Design the holder for the steering servo of a robot motorcycle. Take the servo's output axis at the top of its case as datum, y rearward, z up, in mm.

The case is 12.2 wide and 22.7 long, centred at y 5.5. On top are a round tower, 11.8 across, and a gear cover, 5.5 across at y 6, both 4 high. Its lugs have their upper faces at z -4.3, are 2.5 thick and end at y -10.75 and 21.75, with M2 holes at y -8.5 and 19.5.

The side plates are 30 apart. They have holes for 2.9 mm screws at y/z -0.5/-6 and 12/-14, and pegs, 3 across and 1.6 long, at -0.5/-1 and 12/-1.

The steering head ends at y -17.6. The servo's horn turns above z 4.3. A deck lies at z 3 from y 7.7 rearward. Its front edge is notched round the gear cover, and a slot through it, 29 wide, from y 15.5 to 29.5, clears the head of the rear lug's screw and passes cables.

The servo stalls at 0.18 N m, and wheel knocks can reach that. Indoor use; 200 a year.

With only 4.3 mm between case and horn, the servo has to hang from below. Its lugs bear on two seats under a thin top, which is 2.7 mm thick and ends at z 3, leaving 1.3 mm to the horn.

At stall the lugs' screws, 28 mm apart, each take 0.18 / 0.028 = 6.4 N. PLA is ample for that, and printing needs no tool.

Two cheeks, 8.6 mm wide, run down beside the case to z -18. They give the side screws depth and put the lower pair 8 mm below the upper, so the mount cannot rock. The case has 0.3 mm of room on each side, and the tower 0.15 mm all round.

The part prints on its top face with the cheeks upward. Each end has a round hole for one peg and a slot for the other.

CAD program (CadQuery, mm):

```python
"""Servo mount. The servo hangs under its top by the lugs, between two cheeks.
Origin: the brief's datum. Places are listed in the frame's y and z, where that datum lies at 32, 89."""

import cadquery as cq

M2_CLEAR = 2.4
PILOT = 2.3
BOSS = 7  # width of a bar that takes a frame screw
LEAD_IN = 0.4  # chamfer at the mouths of the side screws' holes
HALF_IN = 15
FRAME_TOP = 92
SERVO_MOUNT_SCREWS = [(31.5, 83), (44, 75)]
LOCATOR_D, LOCATOR_L, LOCATOR_PLAY, LOCATOR_SLOT = 3, 1.6, 0.2, 0.6
LOCATOR_HOLE_D, LOCATOR_HOLE_L = LOCATOR_D + LOCATOR_PLAY, LOCATOR_L + LOCATOR_PLAY
SERVO_MOUNT_PEGS = [(y, 88) for y, _ in SERVO_MOUNT_SCREWS]
SERVO_Y, SERVO_Z = 32, 89
SERVO_BODY = (12.2, 22.7, 22.7)
SERVO_OFFSET = 5.5
LUG_PITCH = 28
LUG_Z = -4.3
TOWER_D = 11.8
TOWER_H = 4
IDLER_D = 5.5
IDLER_Y = 6
SERVO_MOUNT_Y, CHEEK_Y, CHEEK_Z = (15, 55), (27, 47.5), 71
LUG_Y = [SERVO_Y + SERVO_OFFSET + k * LUG_PITCH / 2 for k in (-1, 1)]
SIDES = (-1, 1)
SERVO_AT = (0, SERVO_Y, SERVO_Z)


def elevation(origin, x=0):
    """A sketch plane at x, dimensioned in the frame's (y, z), for a piece that has its origin there."""
    return cq.Workplane("YZ", origin=(x - origin[0], -origin[1], -origin[2]))


def plan(origin, z):
    """A sketch plane at z, dimensioned in the frame's (x, y)."""
    return cq.Workplane("XY", origin=(-origin[0], -origin[1], z - origin[2]))


width, length, _ = SERVO_BODY
mount = (
    elevation(SERVO_AT)
    .polyline([
        (SERVO_MOUNT_Y[0], FRAME_TOP),
        (SERVO_MOUNT_Y[0], SERVO_Z + 0.3),
        (CHEEK_Y[0], SERVO_Z + 0.3),
        (CHEEK_Y[0], 79),
        (CHEEK_Y[1] - BOSS, CHEEK_Z),
        (CHEEK_Y[1], CHEEK_Z),
        (CHEEK_Y[1], FRAME_TOP),
    ])
    .close()
    .pushPoints(SERVO_MOUNT_SCREWS)
    .circle(PILOT / 2)
    .extrude(HALF_IN, both=True)
    .faces("<X or >X")
    .edges("%CIRCLE")
    .chamfer(LEAD_IN)
)

# seats of the lugs
seat_y = (LUG_Y[0] - 3.5, SERVO_MOUNT_Y[1])
seats = (
    plan(SERVO_AT, FRAME_TOP)
    .moveTo(0, sum(seat_y) / 2)
    .rect(width + 0.6, seat_y[1] - seat_y[0])
    .extrude(SERVO_Z + LUG_Z - FRAME_TOP)
)
body = (
    cq.Workplane("XY", origin=(0, SERVO_OFFSET, 0.3))
    .rect(width + 0.6, length + 0.4)
    .extrude(-30)
)
tower = cq.Workplane("XY").circle(TOWER_D / 2 + 0.15).extrude(TOWER_H)
idler = cq.Workplane("XY").center(0, IDLER_Y).circle(IDLER_D / 2 + 0.25).extrude(TOWER_H)

mount = (
    mount.union(seats)
    .cut(body)
    .cut(tower)
    .cut(idler)
    .copyWorkplane(plan(SERVO_AT, FRAME_TOP))
    .pushPoints([(0, y) for y in LUG_Y])
    .hole(M2_CLEAR)
)

# A round hole and a slot in line with it, on each end
for side in SIDES:
    peg_holes = (
        elevation(SERVO_AT, side * HALF_IN)
        .pushPoints(SERVO_MOUNT_PEGS[:1])
        .circle(LOCATOR_HOLE_D / 2)
        .pushPoints(SERVO_MOUNT_PEGS[1:])
        .slot2D(LOCATOR_SLOT + LOCATOR_HOLE_D, LOCATOR_HOLE_D)
        .extrude(-side * LOCATOR_HOLE_L)
    )
    mount = mount.cut(peg_holes)

result = mount
```
